When a restaurant robot parks on its charging dock, two sprung pins press up against two contacts under its tail. Design that contact; 2,000 a year are needed.

It lies under a plastic block 40 mm long and 8 mm thick, on two M3 threads 38 mm apart across the robot; their midpoint is the datum. The second contact's middle is 66 mm to the side, and at least 10 mm must stay free between them. The pin is 5 mm thick, meets the datum, and may miss by 10 mm in any direction. It brings 5 A.

The supply lead is soldered on from above. The contact reaches it through a slot in the 6 mm chassis plate over the block, which lies 17 to 29 mm ahead of the datum and keeps its full width for at least 9 mm to either side. The joint must stand clear above that plate, whose top is 14 mm over the contact's mounting face. Floors are wet at times.

Parking error sets the plate's size. At 50 x 40 mm it leaves 16 mm to the neighbour, and the pin stays on flat metal between the two M3 button heads even when it misses by 10 mm.

It is bare brass C260, 1.5 mm thick: it conducts, solders, bends and doesn't rust in mop water. Laser cutting gives the whole blank in one go, with no joint between contact face and terminal.

The terminal is a tab 10 mm wide, bent up ahead of the block and through the slot. Its bend starts 1 mm beyond the plate's edge, so the contact face stays flat. The tab ends 25 mm above the underside, which is 9.5 mm above the chassis plate: enough to solder without heating the plastic block directly. At 5 A its 15 mm² carry only 0.33 A/mm².

The part in FreeCAD (millimetres):

```python
"""Dock contact. The origin is on its underside, 1.5 below the datum on the block; -Y is ahead."""

import math

import FreeCAD as App
import Part
from FreeCAD import Vector

CLEAR = {3: 3.4, 4: 4.5, 5: 5.5, 6: 6.6, 8: 9}  # clearance holes for metric screws
CONTACT_SIZE = (50, 40, 1.5)
CONTACT_TAB = (10, 25)
CONTACT_SCREWS = [(-19, 0), (19, 0)]
CONTACT_TAB_Y = -CONTACT_SIZE[1] / 2 - 1.5 * CONTACT_SIZE[2] - 1


def bent(x, y, height, t, r):
    """Section of a strip t thick, folded up from the underside at centre line y with the inside radius r."""
    inner, outer = y + t / 2, y - t / 2
    cy, cz = inner + r, t + r  # centre of the bend

    def point(py, pz):
        return Vector(x, py, pz)

    def middle(radius):
        return point(cy - radius * math.sqrt(0.5), cz - radius * math.sqrt(0.5))

    edges = [
        Part.LineSegment(point(0, 0), point(cy, 0)),
        Part.Arc(point(cy, 0), middle(r + t), point(outer, cz)),
        Part.LineSegment(point(outer, cz), point(outer, height)),
        Part.LineSegment(point(outer, height), point(inner, height)),
        Part.LineSegment(point(inner, height), point(inner, cz)),
        Part.Arc(point(inner, cz), middle(r), point(cy, t)),
        Part.LineSegment(point(cy, t), point(0, t)),
        Part.LineSegment(point(0, t), point(0, 0)),
    ]
    return Part.Face(Part.Wire([e.toShape() for e in edges]))


def drill(shape, points, d, depth):
    """Round holes up through the shape from its underside."""
    for x, y in points:
        shape = shape.cut(Part.makeCylinder(d / 2, depth + 2, Vector(x, y, -1)))
    return shape


w, d, t = CONTACT_SIZE
plate = Part.makeBox(w, d, t, Vector(-w / 2, -d / 2, 0))
plate = plate.makeFillet(3, [e for e in plate.Edges if abs(e.Length - t) < 1e-6])
plate = drill(plate, CONTACT_SCREWS, CLEAR[3], t)

# solder tab
tab = bent(-CONTACT_TAB[0] / 2, CONTACT_TAB_Y, CONTACT_TAB[1], t, t).extrude(Vector(CONTACT_TAB[0], 0, 0))

result = plate.fuse(tab).removeSplitter()
Part.show(result)
```
